Please design the floor of a small radio-driven robot rover. It closes the underside of a metal frame 203 mm wide. Take the middle of the panel as datum.

The frame's two side flanges rest on top of it, from 86.5 to 101.5 mm either side, with M3 threads at ±79.5 mm along and ±93 mm across. Flanges of the end brackets occupy the same layer from ±104 mm outward along the rover.

A 240 g battery, a motor controller and a radio receiver with an inside aerial are taped to the upper face. The frame's walls are metal, so the signal needs another way in. If the rover grounds on a stone, the floor can take the full 45 N from below. Use is dry, on floors, gravel and grass. We need 1,000 a year.

The floor has to be tough, let radio through and keep the electrics off metal. Polycarbonate sheet does all three, and a laser cuts it without tooling, though it browns the edges.

Thickness follows from the stone. The free span between flanges is 173 mm. If only a 50 mm strip carries the 45 N, a 3 mm sheet sees 45 × 173 / 4 / 75 mm³ = 26 MPa, under half of what polycarbonate yields at.

The outline is 206 x 203 mm: flush with the frame's sides and 1 mm short of each end flange. The corners have a 2 mm radius. Four 3.4 mm holes give the M3 screws 0.4 mm of play, so the floor can be screwed on loosely while the frame is squared. There are no other holes, because everything above is taped down.

The part in CadQuery (millimetres):

```python
"""Floor panel."""

import cadquery as cq

WIDTH = 203
SCREW_Y = 93
PANEL_SCREW_X = 79.5
M3_CLEAR = 3.4
PANEL = 3
PANEL_L = 206
PANEL_CORNER_R = 2

panel = (
    cq.Workplane("XY")
    .box(PANEL_L, WIDTH, PANEL, centered=(True, True, False))
    .edges("|Z")
    .fillet(PANEL_CORNER_R)
    .faces(">Z")
    .workplane(origin=(0, 0, PANEL))
    .rarray(2 * PANEL_SCREW_X, 2 * SCREW_Y, 2, 2)
    .hole(M3_CLEAR)
)

result = panel
```
